- Ends the travel of a sliding rack in a hand-worked slewing drive.
- Heights are from the tray's underside: tray 0 to 3 mm, a loose ledge on it to 7 mm, then the rack and its slide. The deck lies from 14.5 to 17.5 mm and goes on last, from above.
- The rack may ride up against the deck's underside.
- Sideways, from the track plate's inner face: the rack's wide part, which must be stopped, runs close to the plate. Its narrow part begins 8.5 mm from the plate and must pass.
- The stopping face stands 45 mm from the slew axis, measured along the rack.
- Openings in tray, ledge and deck will be cut to suit.
- Stall load: 40 N along the rack.
- 2,000 a year.

A stop held at only one end would lever itself out, so this one is held above and below. A foot 5 mm wide and 7 mm deep passes through ledge and tray. The body, 7.5 mm wide, rests on the ledge, and the deck closes down on its shoulder. It needs no glue.

The body leaves 1 mm beside the rack's narrow part. The upper tab is 19 mm long and reaches over the rack. Its underside is cut back by 1 mm there, so a rack that rides against the deck doesn't catch on it.

That leaves a neck of 3 x 4 mm between body and tab, little for MDF, so I cut the part by laser from 4 mm POM. The ledge is loose and gives no hold along the rack, so the stop spans 14.5 mm, from mid-tray to mid-deck. With 40 N midway between ledge and deck, bending is 40 x 9.25 x 5.25 / 14.5 = 134 N mm on the body's section of 20 mm³, or 6.7 MPa. The neck takes 25.5 N x 1.5 mm on 8 mm³, 4.8 MPa, and the foot 14.5 N x 5.5 mm on 13.3 mm³, 6 MPa. POM yields at about 60 MPa.

CAD program (build123d, mm):

```python
"""Rack stop. Its foot passes through ledge and tray, and the deck holds it down. Its tab stays inside the deck, clear of the rack that slides along below.
x is measured from the slew axis, with the track plate's inner face at 51.5; y is the height above the tracks' underside, with the tray's underside at 19."""

from math import cos, radians, sin
from build123d import *

T = 3                       # MDF sheet, to be set to each batch's thickness
POM_T = 4
TAB = 10
LEAD_IN = 0.4               # on tabs
TRACK_SPAN = 145
TRACK_RINGS = 6
CHASSIS_Y = TRACK_SPAN / 2 - (TRACK_RINGS + 1) * T
DECK_Z = 35
DECK_UNDER = DECK_Z - T / 2
RACK_LIFT = 0.5                             # between a rack and the deck
TRAY_TOP = DECK_UNDER - RACK_LIFT - 2 * POM_T - T       # under rack, slide and ledge
STOP_TAB_Y = 37.5
STOP_TAB = 19
STOP_MID_Y, STOP_FOOT = 46.5, 5
STOP_NECK_Y = STOP_MID_Y - STOP_FOOT / 2
STOP_CLEAR = 1                                      # under a stop's tab and beside its neck, where a rack's end passes
LEDGE_TOP = TRAY_TOP + POM_T


def turned(point, angle, origin=(0, 0)):
    """The point, turned anticlockwise and then moved to origin."""
    c, s = cos(radians(angle)), sin(radians(angle))
    return origin[0] + point[0] * c - point[1] * s, origin[1] + point[0] * s + point[1] * c


def middle(a, b):
    return (a[0] + b[0]) / 2, (a[1] + b[1]) / 2


def tabs(points, length=TAB, angle=0, width=T):
    """Each stands out of the face, and has a lead-in at its tip."""
    centre = faces()[0].center()
    with BuildSketch(mode=Mode.PRIVATE) as tab:
        Rectangle(length, width)
        chamfer(tab.vertices().group_by(Axis.Y)[-1], LEAD_IN)
    for x, y in points:
        inward = turned((centre.X - x, centre.Y - y), -angle)[1] > 0
        with Locations((x, y)):
            add(tab.sketch, rotation=angle + 180 * inward)


def panel(x0, x1, y0, y1, r=0, mode=Mode.ADD):
    with Locations(middle((x0, y0), (x1, y1))):
        if r:
            RectangleRounded(x1 - x0, y1 - y0, r, mode=mode)
        else:
            Rectangle(x1 - x0, y1 - y0, mode=mode)


foot = POM_T + T
with BuildPart() as part:
    with BuildSketch():
        panel(STOP_NECK_Y, CHASSIS_Y, LEDGE_TOP, DECK_UNDER)
        tabs([(STOP_TAB_Y, DECK_Z)], STOP_TAB)
        tabs([(STOP_MID_Y, LEDGE_TOP - foot / 2)], STOP_FOOT, width=foot)
        panel(STOP_TAB_Y - STOP_TAB / 2, STOP_NECK_Y, DECK_UNDER, DECK_UNDER + STOP_CLEAR, mode=Mode.SUBTRACT)
    extrude(amount=POM_T)

result = part.part
```
